This plate is the spine of a dispensing robot's head: it hangs on a carriage and guides the vertical ram. Coordinates: x from the head's middle, y rearward, z above the bench.

- Carriage face, y 125: M4 threads at x -34.5 and 26.5, 4 mm dowels at x -17.5, all at z 367 and 455.
- Size-15 rail, 202 long: x -22.5, middle z 460, seat y 101.
- NEMA 23 motor from behind: axis x 9.4, z 569, flange y 110.
- Belt idler: x 6.5, z 378.5, on a flat at y 115. Its slide is locked by M4 screws at x -2 and 15, z 360.5, and tightened against a 5 mm pin at x 6.5, z 362.
- Home sensor, under the belt: seat y 118.5, M3 screws at x -2.5 and 16.5, z 532.5. Its lead and plug pass to the rear just below it.
- Ram's stop, 14 high: x 27 to 39, back to y 114, centre z 503 down to 403. Its 18 mm buffers, above and below, must touch 2.5 mm past the travel.
- A sheet cover, 83.6 wide inside and stiff above z 558, slides over from above. M3 screws hold it on both sides at y 119.5, z 373.5 and 552.
- Shelf on the rear face: M4 screws at x -26 and 26, z 492. Floor under the plate, at z 350: M3 screws at x -30 and 30, y 117.

Ram and tool weigh 6 kg. 400 a year.

Rail, motor, idler and stops must keep their places to each other, so one block of 6061 carries them all, milled from front and back. It is 83.5 mm wide and 248 high; 26 mm thick left of the rail, where a 2 mm shoulder aligns it, and 24 elsewhere.

- **Belt:** a channel 30 mm wide and 14 deep brings the floor to y 115 and leaves a 10 mm web.
- **Motor:** a pocket 57.4 mm wide, open at the top, sinks it 15 mm from behind. 9 mm remain for its M4 threads.
- **Stops:** a second recess ends at z 530.5 and 375.5, which is 7 + 18 + 2.5 mm beyond the stop's end positions.
- **Carriage:** deep counterbores leave 5.5 mm under the bolt heads. One dowel gets a hole, the other a slot.
- **Cover:** above z 558 the plate narrows to 82 mm, because the cover can't spring open there.
- **Mass:** a pocket behind the rail removes about 45 g.

CAD program (build123d, mm):

```python
"""Head plate."""

import math
from collections import namedtuple
from build123d import *

Z_TRAVEL = 100
CHANNEL, WEB = 30, 7  # the belt's channel, whose floor is the drive plane: its width, and the usual wall under that floor; this plate's wall is PLATE_WEB
MOTOR_FACE, RAIL_SEAT, RAIL_SHOULDER = 5, 14, 16  # heights over the drive plane; the motor is sunk in, so that the belt pulls 11 from its flange
RAIL_W = 15
RAIL_PITCH = 40
SHORT_RAIL_HOLES = [(k - 2) * RAIL_PITCH for k in range(5)]
MOTOR_BOLTS = 47.14
MOTOR_POCKET = (57.4, 6.5)
PILOT_BORE, PILOT_LEAD = 38.2, 0.5
BELT_PITCH = 3
PULLEY_TEETH, Z_PULLEY_TEETH = 20, 14  # Z lifts the tool, and is geared lower; all idlers have the larger number
RADIUS_A_TOOTH = BELT_PITCH / (2 * math.pi)
Z_MOTOR_SHIFT = round((PULLEY_TEETH - Z_PULLEY_TEETH) * RADIUS_A_TOOTH, 2)  # it keeps the clamped run parallel to the rail
SHORT_BELT = 432
SHORT_SPAN = (SHORT_BELT - (PULLEY_TEETH + Z_PULLEY_TEETH) * BELT_PITCH / 2) / 2
POST_AT = 16.5
POST_D = 5
LOCK_AT = [(18, -8.5), (18, 8.5)]
JAW_BACK = 1
FLAG_T = 1
SENSOR_EARS = 19
SENSOR_LANE, Z_SENSOR_SINK = JAW_BACK - FLAG_T / 2, 3.5  # on Z the belt's slanting run passes over the sensor
SHORT_SENSOR_AT = 36.5
LEAD_HOLE = 12  # the drive kit's hole for a sensor's lead; drawn here it ends blind, and the plate is to be made without it, as the lead leaves by LEAD_SLOT
BUMPER_L = 18
BEAM_Z = 411
HEAD_BOLTS = [(x, side * 44) for side in (-1, 1) for x in (-34.5, 26.5)]  # in the head's frame: one each side of the Z rail and the belt
HEAD_DOWELS = [(-17.5, side * 44) for side in (-1, 1)]
HEAD_BOLT_SINK, HEAD_BOLT_GRIP = 7.5, 5.5
HEAD_SCREWS = [(119.5, 373.5), (119.5, 552)]
Z_PLANE = 115
Z_MOTOR = 569
Z_BELT_X = 6.5
Z_RAIL_X = -22.5
Z_RAIL_MID = 460
Z_MOTOR_X, Z_SENSOR_X, Z_SENSOR_Z = Z_BELT_X + Z_MOTOR_SHIFT, Z_BELT_X + SENSOR_LANE, Z_MOTOR - SHORT_SENSOR_AT
PLATE_HALF, PLATE_BACK, PLATE_BOTTOM, PLATE_TOP = 41.75, 125, 350, 598
PLATE_TAPER, PLATE_TOP_HALF = 558, 41  # it narrows above the cover's screws, where the welded lid keeps the cover from springing
PLATE_WEB, PLATE_POCKET, PLATE_POCKET_DEPTH, PLATE_R = PLATE_BACK - Z_PLANE, (-37, -14, 384, 442), 13, 6.5
DOG_Z = 503
DOG_WEB = 14
DOG_OVERTRAVEL = 2.5
DOG_REACH = DOG_WEB / 2 + BUMPER_L + DOG_OVERTRAVEL
Z_STOPS = (DOG_Z - Z_TRAVEL - DOG_REACH, DOG_Z + DOG_REACH)  # the ends of the dog's way in the head plate
SENSOR_POCKET = (Z_SENSOR_X - 13, Z_SENSOR_X + 13, Z_SENSOR_Z - 3.5, Z_SENSOR_Z + 3.5, 2.4)
LEAD_SLOT = (Z_SENSOR_X - 3.5, Z_SENSOR_X + 3.5, Z_SENSOR_Z - 18, Z_SENSOR_Z, 3.2)  # for the home sensor's lead and plug
FLOOR_SCREWS = [(x, 117) for x in (-30, 30)]
SHELF_SCREWS = [(-26, 492), (26, 492)]
PITCH = {3: 0.5, 4: 0.7, 5: 0.8, 6: 1}
CLEAR = {3: 3.4, 4: 4.5, 5: 5.5, 6: 6.6}
LEAD_IN, DRILL_POINT = 0.3, 140
SLOT_PLAY, SLOT_RUN = 0.02, 2  # a dowel's slot is so much wider than the dowel, and so much longer than wide
UP, DOWN, LEFT, RIGHT, FORE, AFT = (0, 0, 1), (0, 0, -1), (-1, 0, 0), (1, 0, 0), (0, -1, 0), (0, 1, 0)
Z_KIT = Plane((Z_BELT_X, Z_PLANE, Z_MOTOR), x_dir=DOWN, z_dir=FORE)
Holes = namedtuple("Holes", "kind d depth way at through sink along", defaults=(True, None, None))


def tapped(thread, depth, way, at, through=False):
    return Holes("tap", thread, depth, way, at, through)


def cleared(thread, depth, way, at, sink=None):
    return Holes("drill", CLEAR[thread], depth, way, at, True, sink)


def reamed(d, depth, way, at, through=False):
    return Holes("ream", d, depth, way, at, through)


def hole_and_slot(name, d, depth, way, at):
    """What goes over a pair of dowels: a reamed hole, and a slot in line with it that takes up the scatter of their distance."""
    first, second = at
    along = tuple((Vector(second) - Vector(first)).normalized())
    return {name: reamed(d, depth, way, [first]), f"{name} slot": Holes("slot", d + SLOT_PLAY, depth, way, [second], False, along=along)}


def pilot(holes):
    """Diameter and full depth of the drill that opens these holes."""
    d = {"tap": holes.d - PITCH.get(holes.d, 0), "ream": holes.d - 0.15, "drill": holes.d}[holes.kind]
    return round(d, 2), holes.depth + (0 if holes.through else {"tap": 3 * PITCH.get(holes.d, 0), "ream": 1, "drill": 0}[holes.kind])


def point_length(d):
    return d / 2 / math.tan(math.radians(DRILL_POINT / 2))


def moved(frame, table):
    """A table of holes, taken from a kit's frame into its piece."""
    return {name: h._replace(at=[tuple(frame.from_local_coords(p)) for p in h.at], way=tuple(frame.from_local_coords(h.way) - frame.origin)) for name, h in table.items()}


def slot_cutter(slots):
    with BuildPart() as cutter:
        for width, depth, taper in ((slots.d, slots.depth, 0), (slots.d + 2 * LEAD_IN, LEAD_IN, 45)):
            with BuildSketch(*[Plane(at, x_dir=slots.along, z_dir=slots.way) for at in slots.at]):
                SlotCenterToCenter(SLOT_RUN, width)
            extrude(amount=depth, taper=taper)
    return cutter.part


def add_holes(table):
    cutters = []
    for holes in table.values():
        if holes.kind == "slot":
            cutters.append(slot_cutter(holes))
            continue
        r, (core, full) = holes.d / 2, pilot(holes)
        mouth = [(holes.sink[0] / 2, 0), (holes.sink[0] / 2, -holes.sink[1]), (r, -holes.sink[1])] if holes.sink else [(r + LEAD_IN, 0), (r, -LEAD_IN)] if holes.kind == "ream" else [(r, 0)]
        wall = full if holes.kind == "ream" else holes.depth
        floor = [(0, -wall)] if holes.through else [(core / 2, -wall)] * (wall < full) + [(core / 2, -full), (0, -full - point_length(core))]
        with BuildPart() as cutter:
            with BuildSketch(Plane.XZ):
                Polygon((0, 0), *mouth, (r, -wall), *floor, align=None)
            revolve(axis=Axis.Z)
        cutters += [place * cutter.part for place in seats(holes.at, holes.way)]
    add(cutters, mode=Mode.SUBTRACT)


def seats(points, way, depth=0):
    """Places for screws or pins that go in along way, depth below the given points."""
    return [Plane(Vector(p) + Vector(way) * depth, z_dir=-Vector(way)).location for p in points]


def square(x, y):
    return [(a * x / 2, b * y / 2) for a in (-1, 1) for b in (-1, 1)]


def kit_holes(span, sensor_at, web=WEB, motor_shift=0, sensor_sink=0):
    """What each axis needs in its drive plane."""
    return {
        "motor": tapped(4, RAIL_SEAT - MOTOR_FACE, DOWN, [(x, motor_shift + y, RAIL_SEAT) for x, y in square(MOTOR_BOLTS, MOTOR_BOLTS)], True),
        "lock": tapped(4, web, DOWN, [(span + x, y, 0) for x, y in LOCK_AT], True),
        "post": reamed(POST_D, web, DOWN, [(span + POST_AT, 0, 0)], True),
        "sensor": tapped(3, web - sensor_sink, DOWN, [(sensor_at, SENSOR_LANE + side * SENSOR_EARS / 2, -sensor_sink) for side in (-1, 1)], True),
        "sensor lead": Holes("drill", LEAD_HOLE, WEB, DOWN, [(sensor_at, SENSOR_LANE, 0)])}


def rail_holes(middle, lanes, pattern):
    return {"rail": tapped(3, 7.5, DOWN, [(middle + x, y, RAIL_SEAT) for y in lanes for x in pattern])}


Z_LANES = (Z_RAIL_X - Z_BELT_X,)
Z_RAIL_AT = Z_MOTOR - Z_RAIL_MID
PLATE_FRONT = Z_PLANE - RAIL_SHOULDER
PLATE_HOLES = {
    **moved(Z_KIT, {**kit_holes(SHORT_SPAN, SHORT_SENSOR_AT, PLATE_WEB, Z_MOTOR_SHIFT, Z_SENSOR_SINK), **rail_holes(Z_RAIL_AT, Z_LANES, SHORT_RAIL_HOLES)}),
    "carriage": cleared(4, PLATE_BACK - PLATE_FRONT, AFT, [(x, PLATE_FRONT, BEAM_Z + z) for x, z in HEAD_BOLTS], (HEAD_BOLT_SINK, PLATE_BACK - HEAD_BOLT_GRIP - PLATE_FRONT)),
    **hole_and_slot("dowel", 4, 6, FORE, [(x, PLATE_BACK, BEAM_Z + z) for x, z in HEAD_DOWELS]),
    **{f"{name} shelf": tapped(4, PLATE_WEB, FORE, [(x, PLATE_BACK, z)], x > 0) for name, (x, z) in zip(("left", "right"), SHELF_SCREWS)},
    "floor": tapped(3, 7, UP, [(x, y, PLATE_BOTTOM) for x, y in FLOOR_SCREWS]),
    "left cover": tapped(3, 7, RIGHT, [(-PLATE_HALF, y, z) for y, z in HEAD_SCREWS]),
    "right cover": tapped(3, 7, LEFT, [(PLATE_HALF, y, z) for y, z in HEAD_SCREWS])}
PLATE_HOLES["post"] = reamed(POST_D, WEB, AFT, PLATE_HOLES["post"].at)  # blind, in the plate's thicker web


def face_of(outline):
    with BuildSketch() as sketch:
        Polygon(*[corner[:2] for corner in outline], align=None)
        for u, v, *radius in outline:
            if radius and radius[0]:
                fillet(sketch.vertices().sort_by_distance((u, v, 0))[0], radius[0])
    face = sketch.face()
    return face if face.normal_at().Z > 0 else -face


def oblong(u0, u1, v0, v1, radius=0):
    return [(u0, v0, radius), (u1, v0, radius), (u1, v1, radius), (u0, v1, radius)]


def mirrored(half, about=0):
    """An outline from its half, mirrored in v = about."""
    return [(u, about + v, *rest) for u, v, *rest in half] + [(u, about - v, *rest) for u, v, *rest in reversed(half)]


def motor_pocket(size, x, y, run_out=(0, 0)):
    """The pocket in which a motor is sunk; run_out opens it to the piece's edge."""
    width, radius = size
    return oblong(x - width / 2, x + width / 2 + run_out[0], y - width / 2, y + width / 2 + run_out[1], radius)


def prism(outline, axis, start, end, mode=Mode.ADD):
    """Extrudes an outline in (y, z) along X, in (x, z) along Y or in (x, y) along Z."""
    plane, way = {"X": (Plane.YZ.offset(start), RIGHT), "Y": (Plane.XZ.offset(-start), AFT), "Z": (Plane.XY.offset(start), UP)}[axis]
    extrude(plane * face_of(outline), amount=end - start, dir=way, mode=mode)


def pilot_bore(kit):
    """The seat of a motor's pilot in the channel's walls, with its lead-in."""
    radius = PILOT_BORE / 2
    section = [(0, MOTOR_FACE), (radius + PILOT_LEAD, MOTOR_FACE), (radius, MOTOR_FACE + PILOT_LEAD), (radius, RAIL_SEAT), (0, RAIL_SEAT)]
    revolve(kit.location * Plane.XZ.location * face_of(section), Axis(kit.origin, kit.z_dir), mode=Mode.SUBTRACT)


PLATE_EDGE = Z_RAIL_X - RAIL_W / 2  # the rail's shoulder
PLATE_OUTLINE = [(x, z) for z, x in mirrored([(PLATE_BOTTOM, PLATE_HALF), (PLATE_TAPER, PLATE_HALF), (PLATE_TOP, PLATE_TOP_HALF)])]
PLATE_POCKETS = {  # from behind: outline and floor
    "the motor's pocket": (motor_pocket(MOTOR_POCKET, Z_MOTOR_X, Z_MOTOR, (0, 14)), Z_PLANE - MOTOR_FACE),
    "the pocket behind the rail": (oblong(*PLATE_POCKET, PLATE_R), PLATE_BACK - PLATE_POCKET_DEPTH)}
PLATE_WAYS = {  # from the front, down to the drive plane
    "the belt's channel": oblong(Z_BELT_X - CHANNEL / 2, Z_BELT_X + CHANNEL / 2, PLATE_BOTTOM - 14, Z_MOTOR, PLATE_R),
    "the stop dog's way": oblong(Z_BELT_X, PLATE_HALF + 8, *Z_STOPS, PLATE_R)}

seat = Z_PLANE - RAIL_SEAT
section = [(-PLATE_HALF, PLATE_FRONT), (PLATE_EDGE, PLATE_FRONT), (PLATE_EDGE, seat), (PLATE_HALF, seat), (PLATE_HALF, PLATE_BACK), (-PLATE_HALF, PLATE_BACK)]
with BuildPart() as plate:
    prism(section, "Z", PLATE_BOTTOM, PLATE_TOP)
    prism(PLATE_OUTLINE, "Y", PLATE_FRONT, PLATE_BACK, Mode.INTERSECT)
    for pocket, floor in PLATE_POCKETS.values():
        prism(pocket, "Y", floor, PLATE_BACK, Mode.SUBTRACT)
    for outline in PLATE_WAYS.values():
        prism(outline, "Y", seat, Z_PLANE, Mode.SUBTRACT)
    prism(oblong(*SENSOR_POCKET), "Y", Z_PLANE, Z_PLANE + Z_SENSOR_SINK, Mode.SUBTRACT)
    prism(oblong(*LEAD_SLOT), "Y", Z_PLANE, PLATE_BACK, Mode.SUBTRACT)
    pilot_bore(Z_KIT.shift_origin((Z_MOTOR_X, Z_PLANE, Z_MOTOR)))
    add_holes(PLATE_HOLES)

result = plate.part
```
